A robot's base is closed on top by loose covers, under a column that stands on four posts. The middle one lies over the circuit boards, which technicians must reach without taking the column off.

Datum: middle of the base, y to the rear.

- It rests on four spacers with M4 threads, at (±62, -128) and (±85, 172). Their tops are 40 mm below the column.
- The posts' inner faces are at x = ±98.
- A lidar of 76 mm diameter stands through the cover's plane at (0, -145). Another cover begins ahead of y = -146.
- At the rear a fixed ledge, flush with the cover, fills x = ±65 from y = 173. The surrounding shell's crowned edge is at y = 196 in the middle.
- Visible surface, dark, indoors; no load but a hand.
- 100 a year.

Access decides the outline. The cover has to come out through a 40 mm gap with posts and lidar standing, so it must not enclose any of them. It is 194 mm wide, 1 mm clear of the posts on each side, and its front edge runs through the lidar's middle. The lidar therefore sits in an open half-round of 79 mm, and the cover lifts and slides away to the rear.

A flat piece of 3 mm black ABS needs only a CNC router: no mould, no bend and no paint. A laser would melt the visible edges, and ABS gives off toxic fumes under it, hydrogen cyanide among them. A 4 mm cutter also makes the screw holes; the two inner corners at the ledge, drawn sharp, keep its 2 mm radius and still clear the ledge by 0.6 mm. At the rear it is cut back round the ledge with a 1 mm gap, which leaves two tongues 31 mm wide. The rear screws sit at their roots. All four holes are 4.5 mm for M4 screws from above.

CAD program (build123d, mm):

```python
"""Centre cover."""

import math
from build123d import *

WALL = 3  # all outer shells
SEAM = 1
BASE_HALF_W = 224
BASE_HALF_D = 215  # the rear half mirrors the front
BASE_CORNER_R, BASE_CROWN_R = 120, 1000
BEVEL_Z = 217
BASE_TOP = 232
FOOT_Z = 284
PLATE_T = 3
DECK_Z = 191
DECK_TOP = DECK_Z + PLATE_T
POST_X = 110
POST_D = 24
LIDAR_Y = -145
LIDAR_D = 76
COVER_Z, COVER_SPLIT_X = BASE_TOP - WALL, POST_X - POST_D / 2 - 1
HATCH_HALF_W, HATCH_Y = 65, 173  # a ledge of the rear face covers the fuses
CLEARANCE = {3: 3.4, 4: 4.5, 5: 5.5, 6: 6.6, 8: 9}
SIDES = (1, -1)  # left, right
HANGING = (Align.CENTER, Align.CENTER, Align.MAX)


def sin(degrees):
    return math.sin(math.radians(degrees))


def sunk(places, depth):
    return [at * Pos(0, 0, -depth) for at in places]


def drill(places, d, depth):
    """Holes into the piece that is being built, along -z of each place."""
    with Locations(*places):
        Cylinder(d / 2, depth, align=HANGING, mode=Mode.SUBTRACT)


def block(x0, x1, y0, y1, z0, z1, mode=Mode.ADD):
    with Locations(((x0 + x1) / 2, (y0 + y1) / 2, (z0 + z1) / 2)):
        Box(abs(x1 - x0), abs(y1 - y0), abs(z1 - z0), mode=mode)


def pad(plane, sketch, start, end, mode=Mode.ADD):
    """Extrudes a sketch that lies on plane, from start to end along the plane's normal."""
    extrude(plane.offset(start) * sketch, end - start, dir=plane.z_dir, mode=mode)


def corner_centre():
    """Centre of the base's corner radius, which touches both crowned sides."""
    side, end = Vector(BASE_HALF_W - BASE_CROWN_R, 0), Vector(0, BASE_HALF_D - BASE_CROWN_R)
    chord = end - side
    rise = math.sqrt((BASE_CROWN_R - BASE_CORNER_R) ** 2 - chord.length**2 / 4)
    return (side + end) / 2 + Vector(-chord.Y, chord.X).normalized() * rise


CORNER = corner_centre()


def base_plan(inset):
    side, end = Vector(BASE_HALF_W - BASE_CROWN_R, 0), Vector(0, BASE_HALF_D - BASE_CROWN_R)
    p, q = (centre + (CORNER - centre).normalized() * (BASE_CROWN_R - inset) for centre in (side, end))
    ends = [(p.X, -p.Y), (p.X, p.Y), (q.X, q.Y), (-q.X, q.Y), (-p.X, p.Y), (-p.X, -p.Y), (-q.X, -q.Y), (q.X, -q.Y)]
    with BuildSketch() as plan:
        with BuildLine():
            for k in range(8):
                RadiusArc(ends[k - 1], ends[k], inset - (BASE_CROWN_R if k % 2 else BASE_CORNER_R))
        make_face()
    return plan.sketch


SPACERS = [Pos(s * x, y, DECK_TOP) for s in SIDES for x, y in ((142, -146), (142, 146), (75, -172), (62, -128), (85, 172))]


def top_cover(x0, x1, y0, y1):
    """Starts the piece that is being built as one of the base's four top covers; each slides out through the gap with the column in place."""
    pad(Plane.XY, base_plan(BASE_TOP - BEVEL_Z + WALL / sin(45) + SEAM), COVER_Z, BASE_TOP)
    block(x0, x1, y0, y1, 0, FOOT_Z, Mode.INTERSECT)
    drill([Pos(0, LIDAR_Y, BASE_TOP)], LIDAR_D + 3, WALL)
    drill(sunk(SPACERS, DECK_TOP - BASE_TOP), CLEARANCE[4], WALL)


with BuildPart() as cover:
    top_cover(-COVER_SPLIT_X, COVER_SPLIT_X, LIDAR_Y, BASE_HALF_D)
    block(-HATCH_HALF_W - SEAM, HATCH_HALF_W + SEAM, HATCH_Y - SEAM, BASE_HALF_D, COVER_Z, BASE_TOP, Mode.SUBTRACT)

result = cover.part
```
